The swivel is the moving half of a hinge that lets a quadcopter's GPS mast fold level.

What it must fit, in heights above the top plate on the mast's axis:
- a 2 mm hinge pin at 13, fixed in a post 10 mm in diameter that ends at 17.4; the post's slot is 5.15 mm wide and its floor is at 10.35
- the pedestal under that post, 12.4 mm across, which the folded mast must clear
- a 4 mm carbon rod, entering from above down to 23, held so that it cannot turn, and replaceable
- a locking collar with an M10 × 0.75 thread, which must run over the whole swivel and off its top

About 40 g rides on the rod, and a hard landing adds some 11 N downward. Quantity: 5,000 a year.

Thread, rod hole and tongue share one axis, so the swivel is turned from 6061-T6 bar and the two cross holes are drilled in a jig.

The tongue is 5 mm in diameter and ends in a ball round the pin, so its distance to the slot's floor stays 0.15 mm as it turns. Its pin hole is 2.05 mm, to run freely. The threaded body begins 6.5 mm above the pin. Folded level, it then passes the pedestal's 6.2 mm radius by 0.3 mm; a shorter tongue would strike it.

The body is threaded M10 × 0.75 from 19.5 to 30.5. The fine pitch leaves about 2.5 mm of wall round the 4.1 mm rod hole, which is 7.5 mm deep.

An M2.5 set screw, 2 mm long, clamps the rod from the side. It ends 4.0 mm from the axis, about 0.5 mm below the thread's root, so the collar runs over it.

CAD program (CadQuery, mm):

```python
"""Mast swivel."""

import math

import cadquery as cq

PIVOT_Z = 13
TONGUE_D = 5
PIN_RUN_D = 2.05
SWIVEL_D = 10
SWIVEL_Z = (19.5, 30.5)
SWIVEL_NOSE = 1
ROD_HOLE = 4.1
ROD_GRIP = 7.5
GRUB = 2.5
GRUB_Z = 27
ROD_Z = SWIVEL_Z[1] - ROD_GRIP

(z0, z1), r = SWIVEL_Z, SWIVEL_D / 2
tongue_r = TONGUE_D / 2
mid = tongue_r * math.sqrt(0.5)

# half section (r, z), with the round end of the tongue about the pivot
swivel = (
    cq.Workplane("XZ")
    .moveTo(0, PIVOT_Z - tongue_r)
    .threePointArc((mid, PIVOT_Z - mid), (tongue_r, PIVOT_Z))
    .lineTo(tongue_r, z0)
    .lineTo(r - 0.5, z0)
    .lineTo(r, z0 + 0.5)
    .lineTo(r, z1 - SWIVEL_NOSE)
    .lineTo(r - SWIVEL_NOSE, z1)
    .lineTo(ROD_HOLE / 2, z1)
    .lineTo(ROD_HOLE / 2, ROD_Z)
    .lineTo(0, ROD_Z)
    .close()
    .revolve(360, (0, 0, 0), (0, 1, 0))
)

# pivot pin hole, right through the tongue
pin = cq.Workplane("XZ").center(0, PIVOT_Z).circle(PIN_RUN_D / 2).extrude(SWIVEL_D / 2, both=True)

# grub screw hole, from the rod hole out through the -y side
grub = cq.Workplane("XZ").center(0, GRUB_Z).circle(GRUB / 2).extrude(SWIVEL_D)

result = swivel.cut(pin).cut(grub)
```
